We need the driving gear between a small gearmotor and a worm shaft.

- It meshes with a brass spur gear of module 1, 40 teeth, 20 degree pressure angle, at 36 mm centres.
- Motor shaft: 8 mm with a flat 1 mm deep. It ends 15.5 mm in front of the motor bracket.
- The brass gear's teeth lie 8.5 to 16.5 mm in front of the bracket.
- Free length along the shaft: 18 mm from the bracket.
- Torque 1.8 N m at most, in both directions, at 75 rpm.
- It must come off with a hand tool when the motor is changed.
- Inside a covered drive box. 200 a year.

Centres of 36 mm at module 1 mean 72 teeth in all, so this gear has 32. The tooth force is 1.8 / 0.016 = 113 N. Over a face of 8 mm that bends the teeth to about 40 MPa, so plain C45 is enough without hardening, and it pairs well with brass.

The teeth fill the far 8 mm, opposite the brass gear's. Behind them a 20 mm hub, 8 mm long, reaches back to 0.5 mm from the bracket. It holds an M4 set screw that presses on the shaft's flat, and one hexagon key frees it. The whole gear is 16 mm long.

The teeth are thinned by 0.06 mm, which leaves running backlash at exact centres. The blank is turned with its 8 mm bore and then hobbed; the hub lies below the tooth roots, so the hob runs out freely. The bore is chamfered at the toothed end.

CAD program (CadQuery, mm):

```python
"""Pinion. z = 0 is its toothed end, 16.5 mm in front of the motor bracket; z runs toward the bracket."""

import math
import cadquery as cq

SPUR_M = 1
PINION_TEETH = 32
SPUR_FACE = 8
SPUR_HUB_D = 20
SPUR_HUB = 8
SPUR_BACKLASH = 0.06
MOTOR_SHAFT = 8


def polar(r, angle):
    return r * math.cos(math.radians(angle)), r * math.sin(math.radians(angle))


def involute_wheel(module, teeth, backlash):
    """A gear's section at 20 degrees, with a tooth on +x."""
    pitch = module * teeth / 2
    base, root, tip = pitch * math.cos(math.radians(20)), pitch - 1.25 * module, pitch + module
    inv = lambda r: math.tan(a := math.acos(min(base / r, 1))) - a
    half = lambda r: math.degrees((math.pi * module / 2 - backlash) / 2 / pitch + inv(pitch) - inv(r))
    start = max(root, base)
    radii = [start + (tip - start) * (k / 4) ** 1.5 for k in range(5)]
    wheel = cq.Workplane("XY").moveTo(*polar(root, -half(start)))
    for k in range(teeth):
        a, b = 360 * k / teeth, 360 * (k + 1) / teeth
        if start > root:
            wheel = wheel.lineTo(*polar(start, a - half(start)))
        wheel = (
            wheel.spline([polar(r, a - half(r)) for r in radii[1:]], includeCurrent=True)
            .threePointArc(polar(tip, a), polar(tip, a + half(tip)))
            .spline([polar(r, a + half(r)) for r in radii[-2::-1]], includeCurrent=True)
        )
        if start > root:
            wheel = wheel.lineTo(*polar(root, a + half(start)))
        wheel = wheel.threePointArc(polar(root, (a + b) / 2), polar(root, b - half(start)))
    return wheel.close()


teeth = PINION_TEETH
hole = MOTOR_SHAFT

hub = cq.Workplane("XY").circle(SPUR_HUB_D / 2).extrude(SPUR_FACE + SPUR_HUB)
bore = cq.Workplane("YZ", origin=(0, 0, SPUR_FACE + SPUR_HUB / 2)).circle(4 / 2).extrude(SPUR_HUB_D)

gear = (
    involute_wheel(SPUR_M, teeth, SPUR_BACKLASH)
    .extrude(SPUR_FACE)
    .union(hub)
    .faces(">Z")
    .workplane(origin=(0, 0, 0))
    .hole(hole)
    .faces("<Z")
    .edges(cq.selectors.RadiusNthSelector(0))
    .chamfer(0.4)
    .cut(bore)
)

result = gear
```
